A spray drone keeps its flight electronics on a flat deck plate, and this cover must keep water and detergent off them outdoors. Measured from the plate's top and the centre of its 152 × 200 mm outline, eight screws of 3.9 mm stand at (±68, ±48) and (±38, ±92) mm; a 3 mm foam gasket, to be squeezed to 2 mm, runs round an opening of 122 × 172 mm. Leads rise 39 mm up to 6 mm inboard of the centre, and units 25, 21, 15 and 13 mm up to 16, 23, 30 and 32 mm inboard; beyond 40 mm inboard an outer hood's edge passes 12 mm above the plate, and its underside climbs outward at about 47°. 600 are needed a year.

The cover has to seal on foam, clear 39 mm of electronics and still duck under the hood's edge. I mould it in ASA, which stands sun and water, with 2 mm walls and 2° of draft, so that a plain open-and-shut mould releases it.

The flange is 2.5 mm thick and follows the plate's outline. At each screw a 2 mm stop reaches down to the plate. The screws therefore tighten on solid plastic, and the foam always ends at 2 mm, however hard they are driven.

Inside, the roof stands 40.5 mm above the plate, 1.5 mm over the highest lead. At the inboard end the roof drops to 9.5 mm outside, which passes below the hood's edge at 12 mm. A 45° slope joins the two levels, close to the hood's own angle, so little room is lost.

The model, in build123d:

```python
"""Avionics lid. Its stops land on the deck plate, and the same screws hold both.
The centre of the plate's top is at x = 292, y = 0, z = 35.5; inboard is toward -x."""

import functools
import math
from build123d import *

def tan(angle):
    return math.tan(math.radians(angle))


CLEAR = {3: 3.4, 4: 4.5, 5: 5.5, 6: 6.6, 8: 9}
HOUSING_H = 32
HOUSING_X = 210
WINDOW_X, WINDOW_L, WINDOW_W, WINDOW_R = 292, 120, 168, 12
PLATE_MARGIN = 16
PLATE_T = 1.5
GASKET_GAP = 2
PLATE_SCREWS = [(WINDOW_X + a * x, b * y) for x, y in (((WINDOW_L + PLATE_MARGIN) / 2, 48), (38, (WINDOW_W + PLATE_MARGIN) / 2)) for a in (-1, 1) for b in (-1, 1)]
PLATE_STOP_D = 7.4
PLATE_SIZE = (WINDOW_L + 2 * PLATE_MARGIN, WINDOW_W + 2 * PLATE_MARGIN, WINDOW_R + PLATE_MARGIN / 2)  # length, width, corner radius
DECK_Z = HOUSING_H + GASKET_GAP
LID_Z, LID_WALL, LID_FLANGE, LID_DRAFT, LID_R = DECK_Z + PLATE_T + GASKET_GAP, 2, 2.5, 2, 4  # a gasketed lid shuts the avionics in with the housing
LID_STEP, LID_TOP, LID_SLOPE, LID_BEND = (251.5, 45), 78, 45, 8  # it is low where it passes under the hood's arch: x, z
PIN_DRAFT = 0.55
UP = (Align.CENTER, Align.CENTER, Align.MIN)


def outline(points, plane=Plane.XY):
    """A polygon of (x, y) or (x, y, corner radius)."""
    clockwise = sum(a[0] * b[1] - b[0] * a[1] for a, b in zip(points, [*points[1:], points[0]])) < 0
    with BuildSketch(plane) as sketch:
        Polygon(*[p[:2] for p in (points[::-1] if clockwise else points)], align=None)
        for x, y, radius in (p for p in points if len(p) > 2):
            fillet(sketch.vertices().sort_by_distance((x, y, 0))[0], radius)
    return sketch.sketch


def post(d, places, z, height, draft, mode=Mode.ADD):
    """Drafted bosses or pins of diameter d at z; a negative height hangs them down."""
    with Locations(*[Location((x, y, z), (180 * (height < 0), 0, 0)) for x, y in places]):
        Cone(d / 2, d / 2 - abs(height) * tan(draft), abs(height), align=UP, mode=mode)


@functools.cache
def lid_dome(wall=0):
    """The lid's outside, or with a wall the room in it."""
    (x, z), grow, far = LID_STEP, LID_WALL - wall, WINDOW_X + WINDOW_L
    x, z, top = x + wall * tan(LID_SLOPE / 2), z - wall, LID_TOP - wall
    with BuildPart() as dome:
        with BuildSketch(Plane.XY.offset(LID_Z)):
            with Locations((WINDOW_X, 0)):
                RectangleRounded(WINDOW_L + 2 * grow, WINDOW_W + 2 * grow, WINDOW_R + grow)
        extrude(amount=LID_TOP, taper=LID_DRAFT)
        side = [(HOUSING_X, LID_Z), (HOUSING_X, z), (x, z, LID_BEND + wall), (x + (top - z) / tan(LID_SLOPE), top, LID_BEND - wall), (far, top), (far, LID_Z)]
        extrude(outline(side, Plane.XZ), WINDOW_W, both=True, mode=Mode.INTERSECT)
        fillet(dome.edges().group_by(Axis.Z)[-1].sort_by(Axis.X)[-1], LID_R - wall)
    return dome.part


@functools.cache
def lid_outside():
    with BuildPart() as outside:
        with BuildSketch(Plane.XY.offset(LID_Z)):
            with Locations((WINDOW_X, 0)):
                RectangleRounded(*PLATE_SIZE)
        extrude(amount=LID_FLANGE, taper=LID_DRAFT)
        add(lid_dome())
    return outside.part


with BuildPart() as lid:
    add(lid_outside())
    add(lid_dome(LID_WALL), mode=Mode.SUBTRACT)
    post(PLATE_STOP_D, PLATE_SCREWS, LID_Z, -GASKET_GAP, LID_DRAFT)
    post(CLEAR[4], PLATE_SCREWS, LID_Z + LID_FLANGE, -LID_FLANGE - GASKET_GAP, -PIN_DRAFT, Mode.SUBTRACT)

result = lid.part
```
